Please design the last gear of a toy's wheel drive, the one that turns the axle. There are two drives per toy, so 200,000 a year.

The axle is 2.5 mm steel wire, knurled where you sit. Measure along it from the face of the inner bearing boss, which is 4.4 mm across. The outer bearing boss, 4.3 mm across, faces it at 3.5 mm. These two faces locate the axle endways, so you run against both. The case's lid is at 3.65 mm.

You mesh with a nylon pinion of 10 teeth, module 0.5, 20°, profile shift +0.35, whose axis is 11.85 mm away. Its teeth reach from -0.75 to 3.25 mm. A larger gear on the same axis as the pinion ends where those teeth begin.

We want 3.7:1. The axle runs at 167 rpm and sees 60 mN m at stall. The case is greased but not sealed.

3.7:1 on a 10-tooth pinion makes 37 teeth. They carry a shift of -0.35 to match the pinion's +0.35, which gives an outside diameter of 19.15 mm.

Stall puts 60 / 9.25 = 6.5 N on a tooth. The negative shift leaves the tooth 0.81 mm thick at its root, 1.125 mm below the tip. At 2.5 mm width, with the whole load at the tip, that is 6 x 6.5 x 1.125 / (2.5 x 0.81²), or about 27 MPa. Acetal yields at 60 MPa or more, so it is strong enough, and it runs well on the nylon pinion.

A hub 5.6 mm across carries on to 3.2 mm. It fills the gap between the two bearing bosses with 0.3 mm of play and gives the knurl more length. The bore is 2.46 mm for a press fit, with lead-ins.

A groove 0.8 mm deep between hub and rim evens out the section, so the teeth shrink round.

The mould fills through a pin gate 3 mm from the axis, close beside the inner boss. The gate sits in a dimple 0.5 mm deep, so its vestige stays below the face that runs on the boss.

CAD program (build123d, mm):

```python
"""Axle gear."""

import math
from build123d import *

TIGHT = 0.04


def tan(degrees):
    return math.tan(math.radians(degrees))


def polar(r, degrees, about=(0, 0)):
    return about[0] + r * math.cos(math.radians(degrees)), about[1] + r * math.sin(math.radians(degrees))


def spot(axis, u, v, h):
    """The point at h along an axis; u and v are the other two coordinates, in the order x, y, z."""
    return {"x": (h, u, v), "y": (u, h, v), "z": (u, v, h)}[axis]


def rod(axis, at, h0, h1, d, draft=0):
    """A round bar, d across at h0, narrowing to h1 by the draft."""
    base, long = Plane(spot(axis, *at, h0), z_dir=spot(axis, 0, 0, h1 - h0)), abs(h1 - h0)
    return Solid.make_cone(d / 2, d / 2 - long * tan(draft), long, base) if draft else Solid.make_cylinder(d / 2, long, base)


def turned(axis, at, profile):
    """The closed profile (radius, h) revolved about the axis."""
    section = Face(Wire.make_polygon([spot(axis, at[0] + r, at[1], h) for r, h in profile]))
    return Solid.revolve(section, 360, Axis(spot(axis, *at, 0), spot(axis, 0, 0, 1)))


MODULE = 0.5
PRESSURE_ANGLE = 20
SHIFT = 0.35


def toothed(teeth, z0, z1, shift=0, backlash=0.05, module=MODULE):
    """Involute teeth about Z, the first of them on +X."""
    pitch = module * teeth / 2
    base, tip, root = pitch * math.cos(math.radians(PRESSURE_ANGLE)), pitch + module * (1 + shift - 0.1 * (shift > 0)), pitch - module * (1.25 - shift)
    involute = lambda r: math.degrees(math.tan(a := math.acos(min(base / r, 1))) - a)
    half = lambda r: math.degrees((module * (math.pi / 2 + 2 * shift * tan(PRESSURE_ANGLE)) - backlash) / (2 * pitch)) + involute(pitch) - involute(r)
    flank = [root, (root + tip) / 2, tip] if root >= base else [root, base + (tip - base) * 0.35, tip]
    edges = []
    for k in range(teeth):
        at = lambda r, way, turn=k: Vector(*polar(r, 360 * turn / teeth + way * half(r)), z0)
        edges += [Edge.make_three_point_arc(*(at(r, -1) for r in flank)), Edge.make_line(at(tip, -1), at(tip, 1))]
        edges += [Edge.make_three_point_arc(*(at(r, 1) for r in flank[::-1])), Edge.make_line(at(root, 1), at(root, -1, k + 1))]
    return Solid.extrude(Face(Wire(edges)), Vector(0, 0, z1 - z0))


def bore(d, z0, z1, lead=0.3):
    """A hole along Z with a lead-in at both ends."""
    return turned("z", (0, 0), [(0, z0), (d / 2 + lead, z0), (d / 2, z0 + lead), (d / 2, z1 - lead), (d / 2 + lead, z1), (0, z1)])


GATE_SUNK = 0.5  # a gear's pin gate lies in a dimple, so that its vestige clears the face that the gear runs on


def gate_dimple(r, d, z=0, way=1):
    """It lies r from the axis on +X, and is d across in the face at z."""
    return rod("z", (r, 0), z, z + way * GATE_SUNK, d, 10)


AXLE_GEAR_T = 37
AXLE_D = 2.5
GEAR_W = 2.5
AXLE_GEAR_L = 3.2
GEAR_GATE = (3, 2)  # distance from the axis, diameter of the dimple

with BuildPart() as gear:
    add([toothed(AXLE_GEAR_T, 0, GEAR_W, -SHIFT), rod("z", (0, 0), 0, AXLE_GEAR_L, 5.6)])
    add(turned("z", (0, 0), [(3.6, GEAR_W), (3.7, GEAR_W - 0.8), (7, GEAR_W - 0.8), (7.1, GEAR_W)]), mode=Mode.SUBTRACT)  # web
    add([bore(AXLE_D - TIGHT, 0, AXLE_GEAR_L, 0.2), gate_dimple(*GEAR_GATE)], mode=Mode.SUBTRACT)

result = gear.part
```
